A robot's welded sheet shell is lowered over its finished chassis and must then be held down from below. The shell's wall is 2 mm steel and ends level with the top of an 8 mm base plate. At eight places round the edge, the plate has a 10 mm hole, centred 15 mm in from the wall's inner face. An M6x20 screw comes up through each, with a 3 mm washer under its head. The shell may sit up to 2 mm off its nominal place. A push of 750 N on a bumper passes from the shell to the base here. At eight per robot, 1,600 are needed a year.

The thread has to be part of the shell, since nobody can hold a nut inside a closed body. A small steel tab, welded along one edge to the inside of the wall, lies flat on the base plate and takes the screw.

It is 6 mm thick, one diameter of M6 thread. The screw has 20 − 3 − 8 = 9 mm left above the plate, so it fills the whole thread. The tab is 30 mm wide, which covers the 10 mm hole even when the shell sits 2 mm off, and gives a weld long enough to resist twisting. It reaches 26 mm inward, with 5 mm corners.

The bumper push is 94 N for each foot. Friction holds it: about 5 kN of preload × 0.15 is 750 N, so the screw need not touch the hole. The tabs are laser cut from S235, welded on, then tapped and coated with the shell, with the threads plugged to keep the paint out.

CAD program (CadQuery, mm):

```python
"""Shell foot."""

import cadquery as cq

FOOT = (30, 26, 6)
FOOT_SCREW = 15


def tapped_tab(size, thread, reach):
    """A tab that is welded along y = 0."""
    x, y, t = size
    return (
        cq.Workplane("XY")
        .box(x, y, t, centered=(True, False, False))
        .edges("|Z and >Y")
        .fillet(5)
        .cut(cq.Workplane("XY").center(0, reach).circle(thread / 2).extrude(t))
    )


def make_shell_foot():
    return tapped_tab(FOOT, 6, FOOT_SCREW)


result = make_shell_foot()
```
